The condenser of a small chiller gives off 800 W. Eight equal tube elements carry R134a to and fro through its fins.

- Each element crosses the fin pack twice, through holes 25 mm apart.
- Measured from the outer face of the left end plate, the fins fill 1.5 to 301.7 mm. The right end plate ends at 303.2 mm.
- The end plates have 8 mm holes. The fins have collars of 7.96 mm bore, which must grip the tube to take its heat.
- Elements are inserted from the right. Beyond the right plate there is 30 mm of room.
- At the left, tubes of 6 mm outside diameter join the elements. They enter by 7 to 8 mm and are brazed, with a gap of 0.05 to 0.1 mm a side.
- Design pressure is 20 bar, and no joint may leak over the unit's life.
- 12,000 a year.

Every brazed joint is a possible leak. A tube bent into a U crosses the fins twice and has no joint at the right, so all brazing is done from the left.

Copper conducts heat well, brazes easily and is soft enough to bend and to expand. The tube goes in slightly under size. A mandrel then widens it to 8 mm, and it grips the 7.96 mm collars.

The wall of 0.9 mm follows from the joint: it leaves a bore of 6.2 mm, so a 6 mm tube slips in with 0.1 mm a side and no end needs flaring. Pressure asks for far less, since 20 bar gives 2 x 3.1 / 0.9 = 7 MPa.

The hole spacing sets the bend radius at 12.5 mm, about 1.6 diameters, which a tube bender can form. The legs are 313 mm long. The bend starts 2.5 mm outside the right plate, so only straight tube lies in the holes. The open ends stand out 7.4 mm at the left, within reach of the torch.

CAD program (FreeCAD, mm):

```python
"""Hairpin, as expanded.

The open ends lie at x = 0, 7.4 mm to the left of the left end plate's outer face.
TUBE_END alone is counted from the middle of the fin pack.
"""

import FreeCAD as App
import Part
from FreeCAD import Vector

FIN_T = 0.2
FIN_PITCH = 3
FIN_COUNT = 101
FIN_HALF = ((FIN_COUNT - 1) * FIN_PITCH + FIN_T) / 2
TUBE_PITCH = 25
TUBE_END = -159
HAIRPIN = (8, 0.9, TUBE_PITCH / 2, FIN_HALF + 4 - TUBE_END)  # U bends: the last size is the leg


def bent_rod(r, radius, leg):
    centre = Vector(leg, radius, 0)
    axis = Vector(0, 0, 1)
    circle = Part.makeCircle(r, Vector(0, 0, 0), Vector(1, 0, 0))
    disc = Part.Face(Part.Wire(circle))
    bend_start = disc.translated(Vector(leg, 0, 0))
    bend_end = bend_start.rotated(centre, axis, 180)

    leg_in = disc.extrude(Vector(leg, 0, 0))
    bend = bend_start.revolve(centre, axis, 180)
    leg_out = bend_end.extrude(Vector(-leg, 0, 0))
    return leg_in.multiFuse([bend, leg_out]).removeSplitter()


def u_bend(d, wall, radius, leg):
    outer = bent_rod(d / 2, radius, leg)
    inner = bent_rod(d / 2 - wall, radius, leg)
    return outer.cut(inner)


result = u_bend(*HAIRPIN)
Part.show(result)
```
